Guests see this part first: the white front of a serving robot, with the front half of the skirt round its deck. 2,000 a year. Datum: the floor under the drive axle; the front is -y.

- Two uprights at x ±52 have front faces at y -256, with holes 8.5 mm deep: 9 mm at z 382, 8 mm at z 588. Screws of 3.5 mm come through them from behind, and two more at (±88, z 1046) through a bracket whose front face is at y -236.
- Display: glass 195 × 345, centred at z 855, front at y -266; its rim, 210 × 358, is taped on from behind.
- Loudspeaker behind it at z 622.
- It meets a rear shell at y 0 and a neck at z 1057, each with a 0.6 mm gap that must not let light through.
- The trays' room begins at y -231. A scanner looks out below z 265.
- The skirt goes round a steel deck, z 266 to 271, which reaches x ±215 and y -261.6. Two steel lugs screwed to the deck hold the skirt's ends; they are bonded to its inside at x ±230, y -23.
- It is leant on and wiped daily.

One moulding covers column and skirt, so no seam crosses the front below the neck. ABS with a 3 mm wall takes leaning and cleaning. At 2,000 a year a mould pays, and it forms the bosses that a thermoformed skin could not.

The mould opens to the front. The skirt keeps widening as far as its seam at y 0, so it releases there.

No screw shows. Six bosses grow from the inside; four of them enter the uprights as pegs, where the tight upper pair locates the shell and ribs at their roots bear on the metal. Tongues 3 mm long reach under rear shell and neck and close the gaps to light.

The middle is a sunk panel, 198 mm wide. Its window, 196.4 × 346.4 mm, leaves 0.7 mm round the glass; at its sides the panel's grooves, 0.8 mm wide and 0.6 mm deep, widen that to 1.5 mm at the face. The loudspeaker speaks through 37 holes of 3 mm, and the mould is fed through one of them, drilled afterwards, so no gate mark is left.

The model, in CadQuery:

```python
"""Column shell. The white front: column, sunk panel, speaker grille and the front half of the skirt, with a tongue for the rear shell and one for the neck."""

import math
import cadquery as cq

WALL = 3  # all large mouldings
SEAM = 0.3  # half the gap between two shells
PLAN = (155, 196, 70, 9.5, 16)
SKIRT_PLAN, SKIRT_SHIFT = (155, 216, 70, 9, 16), 20  # each half still widens at the middle, for draft
SKIRT_ROWS, SKIRT_OPENING = ((26, 265), (8, 283)), 25
FLOOR_Z = 326.5
FLOOR_DIP = 3
CABIN_Y = 231
CABIN_R = 44
COLUMN_TOP = 1057  # the neck is a moulding of its own, with a seam across the column
LAP, LAP_DEPTH = 3, 1.7  # the half lap in the seams of skirt and neck; depth of the tongue's face
COLUMN_RIM = (((119, 268.5, 450), (128, 231, 450), 0), ((122, 268, 402), (132, 231, 405), 12), ((134, 265.5, 368), (146, 231, 372), 32),
              ((156, 260, 341), (166, 227, 349), 50), ((182, 252, 323), (184, 217, 335), 68), ((205, 232.5, 314.5), (195, 202, 328.5), 84))
SKIRT_RIM = (((217, 201, 313), (202, 181, 326.5), 90), ((225.5, 135, 313), (209, 128, 326), 90), ((231, 65, 313), (214.5, 62, 326), 90), ((234, -5, 313.5), (217.5, -5, 326.5), 90))
PANEL_Y, PANEL_HALF, RAMP_TOP, RAMP_FOOT, PANEL_SEAM = -266, 99, 415, 372, (0.8, 0.6)
DISPLAY_WINDOW = (196.4, 346.4)
DISPLAY_Z = 855
SPEAKER_Z, GRILLE_PITCH, GRILLE_HOLE = 622, 9.5, 3
COLUMN_SCREW = (88, 1046)
DECK_Z = 266
UPRIGHT = (40, 20)
UPRIGHT_X = 52
UPRIGHT_Y = 246
SPIGOT = 8
BOSS_RIB = (14, 1.6)
BOSS_PILOT = 26
COLUMN_SCREWS = (382, 588)


def sin(degrees):
    return math.sin(math.radians(degrees))


def cos(degrees):
    return math.cos(math.radians(degrees))


def tan(degrees):
    return math.tan(math.radians(degrees))


def pairs(points):
    """Each point on the right, and its twin on the left."""
    return [(s * p[0], *p[1:]) for p in points for s in (1, -1)]


def block(x0, x1, y0, y1, z0, z1):
    return cq.Workplane("XY").box(x1 - x0, y1 - y0, z1 - z0, centered=False).translate((x0, y0, z0))


def plan(inset, height):
    """The skirt's outline with bowed sides and ends, set in by inset."""
    x, y, radius, side, end = SKIRT_PLAN
    to_side, to_end = y / sin(side), x / sin(end)
    arcs = []  # centre, radius, start and sweep
    for s, turn in ((1, 0), (-1, 180)):
        arcs += [
            ((s * (x - to_side * cos(side)), 0), to_side + radius - inset, turn - side, 2 * side),
            ((s * x, s * y), radius - inset, turn + side, 90 - side - end),
            ((0, s * (y - to_end * cos(end))), to_end + radius - inset, turn + 90 - end, 2 * end),
            ((-s * x, s * y), radius - inset, turn + 90 + end, 90 - side - end),
        ]

    def on(centre, r, angle):
        return (centre[0] + r * cos(angle), centre[1] + r * sin(angle))

    outline = cq.Workplane("XY", origin=(0, SKIRT_SHIFT, height)).moveTo(*on(*arcs[0][:3]))
    for centre, r, start, sweep in arcs:
        outline = outline.threePointArc(on(centre, r, start + sweep / 2), on(centre, r, start + sweep))
    return outline.close()


def drum(rows):
    """The solid through rows of (inset, height)."""
    return cq.Workplane(obj=cq.Solid.makeLoft([plan(inset, z).val() for inset, z in rows], True))


def inside(rows, wall, low, high):
    """The rows of the face that lies a wall further in, from the height low to high."""
    lines = []
    for (d0, z0), (d1, z1) in zip(rows, rows[1:]):
        slope = (d1 - d0) / (z1 - z0)
        lines.append((d0 - slope * z0 + wall * math.hypot(1, slope), slope))
    heights = [low, *((b[0] - a[0]) / (a[1] - b[1]) for a, b in zip(lines, lines[1:])), high]
    return tuple((line[0] + line[1] * z, z) for line, z in zip([*lines, lines[-1]], heights))


END_CENTRE = PLAN[0] / tan(PLAN[4]) - PLAN[1]  # y of the centre of the bowed front
END_R = PLAN[0] / sin(PLAN[4]) + PLAN[2]


def cabin(inset=0):
    """The room for the trays, as seen from the side."""
    y, top = CABIN_Y - inset, COLUMN_TOP + 40
    dip = FLOOR_Z - FLOOR_DIP + inset * math.hypot(1, FLOOR_DIP / CABIN_Y)
    floor = dip + FLOOR_DIP * y / CABIN_Y
    side = (
        cq.Sketch()
        .polygon([(0, dip), (y, floor), (y, top), (-y, top), (-y, floor), (0, dip)])
        .vertices("<Y")
        .fillet(1500 - inset)
        .reset()
        .vertices("(<X or >X) and (not >Y)")
        .fillet(CABIN_R - inset)
        .reset()
    )
    return cq.Workplane("YZ", origin=(-300, 0, 0)).placeSketch(side).extrude(600)


def rim_cutter(wall=0):
    """What the bevel round the tray opening takes away on the right side: down the column, round the flare, and along the skirt."""
    rows = COLUMN_RIM + SKIRT_RIM
    outer, inner = ([cq.Vector(r[k][0], -r[k][1], r[k][2]) for r in rows] for k in (0, 1))
    steps = [0.0]
    for a, b in zip(outer, outer[1:]):
        steps.append(steps[-1] + (b - a).Length)
    down = cq.Vector(0, 0, -1)
    ways = [down, cq.Vector(0.03, 1, 0.01).normalized()]
    path = cq.Edge.makeSpline(outer, tangents=ways, parameters=steps)
    rails, heads, tails = [], [], []
    for along, out in ((-0.35, 0), (1.4, 0), (1.4, 92), (-0.35, 92)):
        points = []
        for k, (a, b, row) in enumerate(zip(outer, inner, rows)):
            way = cq.Vector(cos(row[2]), 0, sin(row[2]))
            tangent = path.tangentAt(steps[k], mode="parameter") if k else down
            normal = (b - a).cross(tangent).normalized()
            points.append(a + (b - a) * along + way * out - normal * math.copysign(wall, normal.dot(way)))
        knee = cq.Vector(points[0].x, points[0].y, COLUMN_TOP + 10)
        rails.append([cq.Edge.makeLine(knee, points[0]), cq.Edge.makeSpline(points, tangents=ways, parameters=steps)])
        heads.append(knee)
        tails.append(points[-1])
    faces = [cq.Face.makeRuledSurface(a, b) for k in range(4) for a, b in zip(rails[k - 1], rails[k])]
    faces += [cq.Face.makeFromWires(cq.Wire.makePolygon(corners, close=True)) for corners in (heads, tails)]
    return cq.Solid.makeSolid(cq.Shell.makeShell(faces))


def panel_recess(wall=0):
    """The sunk panel of the column, which runs out in a ramp at its foot."""
    def outline(y, half, foot, sag, radius):
        wire = (
            cq.Workplane("XY")
            .moveTo(-half, foot - sag)
            .threePointArc((0, foot), (half, foot - sag))
            .lineTo(half, 1300)
            .lineTo(-half, 1300)
            .close()
            .val()
        )
        face = cq.Face.makeFromWires(wire)
        face = face.fillet2D(radius, cq.Workplane(obj=face).vertices("<Y").vals())
        return face.outerWire().moved(cq.Location(cq.Plane((0, y, 0), (1, 0, 0), (0, -1, 0))))
    return cq.Solid.makeLoft([
        outline(PANEL_Y + wall, PANEL_HALF + wall / 2, RAMP_TOP - wall / 4, 0.5, 6),
        outline(PANEL_Y + wall - 15, PANEL_HALF + wall / 2 + 15, RAMP_FOOT - wall / 4, 32, 42),
    ], True)


def tower(wall=0):
    """The front half of the body as one solid, before the room for the trays is cut to its full size."""
    top = COLUMN_TOP + wall
    rows = (*SKIRT_ROWS, (SKIRT_ROWS[-1][0], top))
    cutter = rim_cutter(wall)
    body = (
        drum(inside(rows, wall, SKIRT_ROWS[0][1] - bool(wall), top))
        .cut(block(-300, 300, int(bool(wall)), 400, 200, 1400))
        .cut(cabin(5 + wall))
        .cut(cq.Workplane(obj=cutter))
        .cut(cq.Workplane(obj=cutter.mirror("YZ")))
        .cut(cq.Workplane(obj=panel_recess(wall)))
    )
    return cq.Workplane(obj=max(body.solids().vals(), key=lambda solid: solid.Volume()))


UPRIGHT_OUT, UPRIGHT_IN = UPRIGHT_Y + UPRIGHT[1] / 2, UPRIGHT_Y - UPRIGHT[1] / 2


def shell_bosses():
    """Where the screws from the trays' side enter the shell: x, y of the boss's top, z."""
    spots = [(UPRIGHT_X, SPIGOT - UPRIGHT_OUT, z) for z in COLUMN_SCREWS]
    return pairs([*spots, (COLUMN_SCREW[0], -UPRIGHT_IN, COLUMN_SCREW[1])])


def screw_boss(at, height, d=3.5):
    """A drafted boss for a screw that cuts its own thread: at is its top, and its root lies forward."""
    return cq.Workplane(obj=cq.Solid.makeCone(d + 0.2, d + 0.2 + height * tan(0.7), height, cq.Vector(*at), cq.Vector(0, -1, 0)))


def pilot(at, depth, d=3.5):
    return cq.Workplane(obj=cq.Solid.makeCone(0.41 * d, 0.41 * d - depth * tan(0.6), depth, cq.Vector(*at), cq.Vector(0, -1, 0)))


def boss_rib(at, width, height):
    """One bar of the cross at the root of a boss, which bears on the upright."""
    x, y, z = at
    growth = 2 * 25 * tan(0.6)
    return (
        cq.Workplane("XZ", origin=(x, y - SPIGOT, z))
        .rect(width, height)
        .workplane(offset=25)
        .rect(width + growth, height + growth)
        .loft(ruled=True)
    )


def skirt_lap(depth, y0, y1):
    """All that lies deeper than depth under the skirt's skin at its seam."""
    (inset, foot), (flank, knee) = SKIRT_ROWS
    (x, _, z), (inner, _, top), _ = SKIRT_RIM[-1]
    right = [(x + flank - inset, foot), (x, knee), (x, z), (inner, top)]
    left = [(-px, pz) for px, pz in reversed(right)]
    return cq.Workplane("XZ", origin=(0, y0, 0)).polyline(right + left).close().offset2D(-depth, "intersection").extrude(y0 - y1)


def body_shell():
    shell = (
        tower()
        .cut(tower(WALL))
        .cut(cabin())
        .cut(plan(SKIRT_OPENING, DECK_Z - 40).extrude(50))
        .cut(block(-300, 300, -SEAM, 400, 200, 1400))
    )
    core = tower(WALL / 2)
    for at in shell_bosses():
        boss = screw_boss(at, 36)
        if abs(at[0]) == UPRIGHT_X:
            boss = boss.union(boss_rib(at, *BOSS_RIB)).union(boss_rib(at, *BOSS_RIB[::-1]))
        shell = shell.union(boss.cut(pilot(at, BOSS_PILOT)).intersect(core))
    return shell


def neck_lap(depth):
    """All that lies deeper than depth under the column's skin at the neck's seam."""
    (x0, y0, _), (x1, y1, _), _ = COLUMN_RIM[0]
    slope, radius = (x1 - x0) / (y0 - y1), END_R - SKIRT_ROWS[-1][0] - depth

    def front(x):
        return (x, END_CENTRE - math.sqrt(radius**2 - x**2))

    edge, rail, back = x0 - 0.8 * depth, PANEL_HALF + 5 + depth / 2, -105
    return (
        cq.Workplane("XY", origin=(0, 0, COLUMN_TOP - 1))
        .moveTo(0, PANEL_Y + depth)
        .lineTo(PANEL_HALF + depth / 2, PANEL_Y + depth)
        .lineTo(*front(rail))
        .threePointArc(front((rail + edge) / 2), front(edge))
        .lineTo(edge + slope * (back - front(edge)[1]), back)
        .lineTo(0, back)
        .mirrorY()
        .extrude(1 + SEAM + LAP)
    )


top, (wide, deep) = COLUMN_TOP - SEAM, PANEL_SEAM
shell = body_shell().cut(block(-300, 300, -400, 400, top, 1400))  # the skirt is parted at its middle

for face in shell.faces(">Y").vals():
    tongue = cq.Workplane(obj=cq.Solid.extrudeLinear(face, cq.Vector(0, LAP, 0)))
    shell = shell.union(tongue.intersect(skirt_lap(LAP_DEPTH, -1, LAP)))
rim = shell.faces(">Z").val()
tongue = cq.Workplane(obj=cq.Solid.extrudeLinear(rim, cq.Vector(0, 0, LAP)))
shell = shell.union(tongue.intersect(neck_lap(LAP_DEPTH)))

window = cq.Workplane("XZ", origin=(0, PANEL_Y, DISPLAY_Z)).rect(*DISPLAY_WINDOW).extrude(-WALL).edges("|Y").fillet(1)
grille = cq.Workplane("XZ", origin=(0, PANEL_Y, SPEAKER_Z)).circle(GRILLE_HOLE / 2)
for ring in (1, 2, 3):
    grille = grille.polarArray(ring * GRILLE_PITCH, 0, 360, 6 * ring).circle(GRILLE_HOLE / 2)
shell = shell.cut(window).cut(grille.extrude(-WALL))

for x in (PANEL_HALF - wide, -PANEL_HALF):  # shallow grooves along the sunk panel
    shell = shell.cut(block(x, x + wide, PANEL_Y, PANEL_Y + deep, RAMP_TOP + 8, top))

result = shell
```
